Hose water and concrete dust must stay out of a cart's control box, whose switch panel comes off for service; this part seals the joint, and 40 are needed a year. The panel is 500 x 176 mm with 6 mm corner radii. The frame behind it has an opening of 452 x 130 mm with 8 mm corner radii and the same middle. Six screws stand at 0 and 236 mm to each side of that middle, 75 mm above and below it. Each passes through a steel ring of 12 mm outside diameter that holds panel and frame 2 mm apart.

The rings fix the gap at 2 mm, so the free thickness alone sets the squeeze. At 3 mm the foam is pressed by a third, whoever tightens the screws. Closed cells keep water from soaking through.

The outline follows the panel and the inner edge follows the frame's opening, so the seal covers the whole rim and nothing hangs into the box. The six holes are 12.5 mm and slip over the 12 mm rings. The narrowest strip, between hole and opening, is 3.75 mm. That is little, but the foam is clamped right beside a screw there.

I cut it in one piece from sheet with the laser. Strips would leave joints at the corners, and 40 a year don't pay for a cutting die.

The model, in CadQuery:

```python
"""Panel gasket. Closed-cell foam; a spacer in each hole limits its squeeze to a third.
The panel's middle is at x = 0, y = 89; y points up."""

import cadquery as cq

ENDS = (1, -1)
BOX_W, BOX_H = 500, 178
GASKET_T = 3
SCREW_RIM = 14
PANEL_SCREWS = [(s * (BOX_W / 2 - SCREW_RIM), BOX_H / 2 + e * (BOX_H / 2 - SCREW_RIM)) for s in (-1, 0, 1) for e in ENDS]
FRAME_RIM = 24


def rounded_plate(width, height, radius):
    return (
        cq.Workplane("XY", origin=(0, BOX_H / 2, 0))
        .rect(width, height)
        .extrude(GASKET_T)
        .edges("|Z")
        .fillet(radius)
    )


def panel_outline(hole):
    holes = cq.Workplane("XY").pushPoints(PANEL_SCREWS).circle(hole / 2).extrude(GASKET_T)
    return rounded_plate(BOX_W, BOX_H - 2, 6).cut(holes)


window = rounded_plate(BOX_W - 2 * FRAME_RIM, BOX_H - 2 * FRAME_RIM, 8)

result = panel_outline(12.5).cut(window)
```
